- Refrigerant gives up its heat and condenses in this tube, one of several that make up an air-cooled condenser. It links two neighbouring levels of a fin pack.
- Datum: outer face of the right-hand tube plate.
- It is pushed in from the left through two steel plates, each 1.2 mm thick, with 197.7 mm of aluminium fins between them. The left plate's outer face is 200.1 mm from the datum.
- Holes in plates and fins: 8.15 mm, 30 mm apart. The tube must end up tight in all of them to pass heat.
- Right-hand ends: a copper pipe 6 mm outside enters each by 8 mm. Those pipes stop 4.8 mm outside the datum.
- Room beyond the left plate: 39 mm.
- Pressure: cut-out at 26 bar; must bear 78 bar.
- 480 a year, four per condenser.

The tube must slide through 80-odd holes and still touch every one of them afterwards. I bend it from soft copper tube, 8 × 1 mm, push it in with 0.15 mm of play and press a 6.3 mm mandrel into each leg. That swells the legs to 8.25 mm, tight in the 8.15 mm holes.

- **One bend:** joining two levels with a U at the left leaves brazed joints only at the right. Its radius is 15 mm, half the spacing of the holes. It reaches 21 mm beyond the plate.
- **Legs:** 214.7 mm straight. The mandrel stops 1 mm before the bend, which is still 0.8 mm past the left plate, so that plate is gripped too.
- **Open ends:** they stand 12.8 mm out of the right plate, enough for the 8 mm joint. The expanded 6.3 mm bore takes the 6 mm pipe directly, with 0.15 mm all round for filler.
- **Pressure:** 7.8 × 6.3 / (2 × 0.975) = 25 MPa at 78 bar, against about 200 MPa for annealed copper.

CAD program (build123d, mm):

```python
"""Hairpin, as expanded. Origin: centre of the lower leg's open end, 12.8 mm outside the right plate's outer face; Y runs left, Z up."""

from build123d import *

Y = Vector(0, 1, 0)
Z = Vector(0, 0, 1)
UP = (Align.CENTER, Align.CENTER, Align.MIN)
BRAZE = 0.1  # a hole for a thin branch over its tube; this part has none


def at(point, axis=Z, x_dir=None):
    return Plane(point, x_dir=x_dir, z_dir=axis).location


COIL_TUBE = (8, 6)
FIN_T = 0.2
FIN_PITCH = 2.5
FINS = 80
TUBE_PITCH = 30
EXPANDED = (8.25, 6.3)
PACK_L = (FINS - 1) * FIN_PITCH + FIN_T
PACK_Y = -34
TUBE_MOUTH = PACK_Y - PACK_L / 2 - 14
HAIRPIN_LEG = PACK_Y + PACK_L / 2 + 3 - TUBE_MOUTH


def pierce(points, axis, d, reach=6):
    with Locations(*[at(p, axis) for p in points]):
        Cylinder(d / 2, 2 * reach, mode=Mode.SUBTRACT)


def tube(path, size, tapping=()):
    """tapping: (point of the centre line, way out, tube) of each hole for a thin branch."""
    with BuildPart() as swept:
        with BuildSketch(Plane(path @ 0, z_dir=path % 0)):
            Circle(size[0] / 2)
            if size[1]:
                Circle(size[1] / 2, mode=Mode.SUBTRACT)
        sweep(path=path)
        for point, out, (d, _) in tapping:
            pierce([Vector(point) + out * size[0] / 2], out, d + BRAZE, 2)
    part = swept.part
    part.centre_line, part.stock, part.tapping = path, size, tapping
    return part


def hairpin(size, leg):
    with BuildLine() as path:
        first = Line((0, 0, 0), (0, leg, 0))
        turn = TangentArc(first @ 1, (0, leg, TUBE_PITCH), tangent=Y)
        Line(turn @ 1, (0, 0, TUBE_PITCH))
    return tube(path.wire(), size)


blank = hairpin(COIL_TUBE, HAIRPIN_LEG)
with BuildPart() as expanded:
    add(blank)
    with Locations(*[at(Z * z, Y) for z in (0, TUBE_PITCH)]):
        Cylinder(EXPANDED[0] / 2, HAIRPIN_LEG - 1, align=UP)
        Cylinder(EXPANDED[1] / 2, HAIRPIN_LEG - 1, align=UP, mode=Mode.SUBTRACT)

result = expanded.part
```
